This is one of two main beams of a ceiling rail, along which a robot with a patient travels. Measure across from the beam's outer face, and up from its underside.

- Five ceiling plates, 690 mm apart, are welded on top at 250 mm.
- A guide seat is welded underneath. The guide's centre line runs 112 mm in from the outer face.
- A sheet fascia lies on the outer face, with 22 M8 screws at 140 mm pitch, 19 mm up.
- An M6 earth screw goes into the inner side, 164 mm up and 220 mm from mid-length.
- Cross ties are welded to the inner side, 110 to 250 mm up. Below them comes a rack's seat on one beam, and a cable shelf on the other.

The moving machinery inside begins 157 mm in from the outer face. The frame is 3,090 mm long between the 12 mm plates that are welded across its ends. One guide block pulls down with up to 23 kN, anywhere between two ceiling plates, and the guide should not follow it by more than a few hundredths of a millimetre. Twelve beams a year, for a dry room.

Deflection under a rolling block sets the section, not strength. A hot-finished hollow section 250 x 150 x 10 mm in S355 fills the given height and ends 7 mm short of the machinery.

In the middle of a 690 mm span, 23 kN bends it by F L³ / 48 E I = 0.01 mm, at about 8 MPa. On so short a span, shear in the two upright walls adds F L / 4 G A = 0.01 mm, so the beam gives by 0.02 mm. The guide's line falls between the two upright walls, so both share the load. An open channel would twist under it.

The 10 mm wall also gives an M8 thread eight turns, so no nuts are needed inside a closed tube. At 19 mm up, those holes just clear the outside corner's 15 mm radius.

The beam is sawn to 3,090 mm, drilled and tapped, then welded into the frame and painted. The threads and a 40 mm spot round the earth screw are masked, so that its terminal, which reaches 18 mm from the screw, sits on bare steel. Accuracy is left to the seat below it, which is milled after welding.

The model, in build123d:

```python
"""Rail beam. Its outer face lies at x = 597, its underside at z = 2285 and its mid-length at y = 0."""

import math
from collections import namedtuple
from build123d import *

SHOULDER_Z = 1323  # the robot's shoulder axis above the machine's lowest point, from which z counts; the room's floor lies 164 under that point
TO_X = Rot(0, 90, 0)
TO_Z = Rot(0, 0, 0)
FROM_X = Rot(0, -90, 0)
FROM_Y = Rot(90, 0, 0)
PIPE, GLAND = 9.728, 25  # the threads R 1/8 and M25 x 1.5
THREAD_PITCH = {3: 0.5, 4: 0.7, 5: 0.8, 6: 1, 8: 1.25, 10: 1.5, 12: 1.75, 16: 2, 20: 2.5, 24: 3, PIPE: 0.907, GLAND: 1.5}
CLEARANCE = {3: 3.4, 4: 4.5, 5: 5.5, 6: 6.6, 8: 9, 10: 11, 12: 13.5, 16: 17.5, 20: 22, 24: 25}
TAP_DRILL = {3: 2.5, 4: 3.3, 5: 4.2, 6: 5, 8: 6.8, 10: 8.5, 12: 10.2, 16: 14, 20: 17.5, 24: 21, PIPE: 8.8}
DRILL_POINT = 0.3
SUNK_HEAD, SUNK_UNDER, SINK_OVER = 2.24, 0.2, 2.5  # ISO 10642: the head in diameters, how far it lies under the face, and the cone's height over it
Bore = namedtuple("Bore", "at d depth kind")  # at: its mouth, z pointing out of the metal


def grid(at, xs, ys):
    return [at * Pos(x, y, 0) for x in xs for y in ys]


def row(first, pitch, count):
    return [first + pitch * k for k in range(count)]


def lower(places, by):
    return [p * Pos(0, 0, -by) for p in places]


def bores(places, d, depth, kind="through"):
    """kind: through, blind (with the drill's point), reamed (also blind), flat (a counterbore), countersunk, tapped, tapped through."""
    return [Bore(p, d, depth, kind) for p in places]


def sink_diameter(bore):
    return next(SUNK_HEAD * size + 2 * SUNK_UNDER for size, d in CLEARANCE.items() if d == bore.d)


def tapped_through(places, size, depth):
    return bores(places, size, depth, "tapped through")


def drilled_depth(bore):
    return bore.depth + 3 * THREAD_PITCH[bore.d] if bore.kind == "tapped" else bore.depth


def drill(holes):
    """Cuts the holes out of the part that is being built."""
    tools = []
    for hole in holes:
        r, depth, over = hole.d / 2, hole.depth, 1.5
        profile = [(r, over), (r, -depth), (0, -depth)]
        if hole.kind == "tapped":
            core, deep = TAP_DRILL[hole.d] / 2, drilled_depth(hole)
            profile[2:] = [(core, -depth), (core, -deep), (0, -deep - 2 * DRILL_POINT * core)]
        elif hole.kind in ("blind", "reamed"):
            profile[2] = (0, -depth - DRILL_POINT * hole.d)
        elif hole.kind != "flat":
            profile[1:] = [(r, -depth - over), (0, -depth - over)]
        if hole.kind == "countersunk":
            rim = sink_diameter(hole) / 2
            profile[:1], over = [(rim + SINK_OVER, SINK_OVER), (r, r - rim)], SINK_OVER
        tools.append(turned([(0, over), *profile]).moved(hole.at))
    add(tools, mode=Mode.SUBTRACT)


def corner_turns(corners):
    """For each corner: the ways in and out, the angle turned, and the unit bisector to the left."""
    points = [Vector(c[0], c[1]) for c in corners]
    ways = [(q - p).normalized() for p, q in zip(points, points[1:] + points[:1])]
    return [(a, b, math.atan2(a.cross(b).Z, a.dot(b)), Vector(-a.Y - b.Y, a.X + b.X).normalized()) for a, b in zip(ways[-1:] + ways, ways)]


def shrunk(corners, inset, keep_radii=False):
    """Corners (x, y) or (x, y, radius) with all sides moved in by inset."""
    turns, out = corner_turns(corners), []
    hand = math.copysign(1, sum(t[2] for t in turns))
    for (x, y, *radius), (_, _, turn, left) in zip(corners, turns):
        tip, r = Vector(x, y) + left * (hand * inset / math.cos(turn / 2)), sum(radius)
        out.append((tip.X, tip.Y, max(r - inset * math.copysign(1, turn * hand), 0) if r and not keep_radii else r))
    return out


def outline(corners, inset=0.0, keep_radii=False):
    """A face from corners (x, y) or (x, y, radius)."""
    corners, edges, ends = shrunk(corners, inset, keep_radii), [], []
    for (x, y, r), (come, go, turn, left) in zip(corners, corner_turns(corners)):
        tip, run = Vector(x, y), r * abs(math.tan(turn / 2))
        ends.append((tip - come * run, tip + left * math.copysign(r / math.cos(turn / 2) - r, turn), tip + go * run, run > 1e-6))
    for before, (start, middle, end, rounded) in zip(ends[-1:] + ends, ends):
        if (start - before[2]).length > 1e-6:
            edges.append(Edge.make_line(before[2], start))
        if rounded:
            edges.append(Edge.make_three_point_arc(start, middle, end))
    face = Face(Wire(edges))
    return face if face.normal_at().Z > 0 else -face


def rectangle(x0, x1, y0, y1, r=0):
    return [(x0, y0, r), (x1, y0, r), (x1, y1, r), (x0, y1, r)]


def turned(profile):
    """A solid of revolution about z, from corners (r, z) or (r, z, radius)."""
    return Solid.revolve(outline(profile).moved(FROM_Y), 360, Axis.Z)


def prism(area, z0, z1, at=TO_Z, mode=Mode.ADD):
    """Extrudes a face or a list of corners from z0 to z1 of a frame, in the part that is being built."""
    face = outline(area) if isinstance(area, list) else area
    extrude(face.moved(at * Pos(0, 0, z0)), amount=z1 - z0, dir=Plane(at).z_dir, mode=mode)


DECK = SHOULDER_Z + 876
RAIL_Y = (-1500, 1790)
FASCIA_X = 600
FASCIA_T = 3
RAIL_HALF = (RAIL_Y[1] - RAIL_Y[0]) / 2
WELD_STOCK = 2  # milled off the seats of guides and guide blocks once frame and carriage are welded
BLOCK_Z = DECK - WELD_STOCK
SEAT_T = 18
SEAT_Z = BLOCK_Z + 70
BEAM_X, BEAM_Z, BEAM_WALL, FRAME_HALF = (447, FASCIA_X - FASCIA_T), (SEAT_Z + SEAT_T, SEAT_Z + SEAT_T + 250), 10, RAIL_HALF - 100
FASCIA_SCREWS = grid(Pos(FASCIA_X, 0, DECK + 105) * TO_X, (0,), row(-1470, 140, 22))
BEAM_EARTH = Pos(BEAM_X[0], 220, DECK + 250) * FROM_X
BEAM_HOLES = tapped_through(lower(FASCIA_SCREWS, FASCIA_T), 8, BEAM_WALL) + tapped_through([BEAM_EARTH], 6, BEAM_WALL)


def box_section(x0, x1, y0, y1, wall):
    corners = rectangle(x0, x1, y0, y1, 1.5 * wall)
    return Face(outline(corners).outer_wire(), [outline(corners, wall).outer_wire()])


with BuildPart() as beam:
    prism(box_section(*BEAM_X, *BEAM_Z, BEAM_WALL), -FRAME_HALF, FRAME_HALF, FROM_Y)
    drill(BEAM_HOLES)

result = beam.part
```
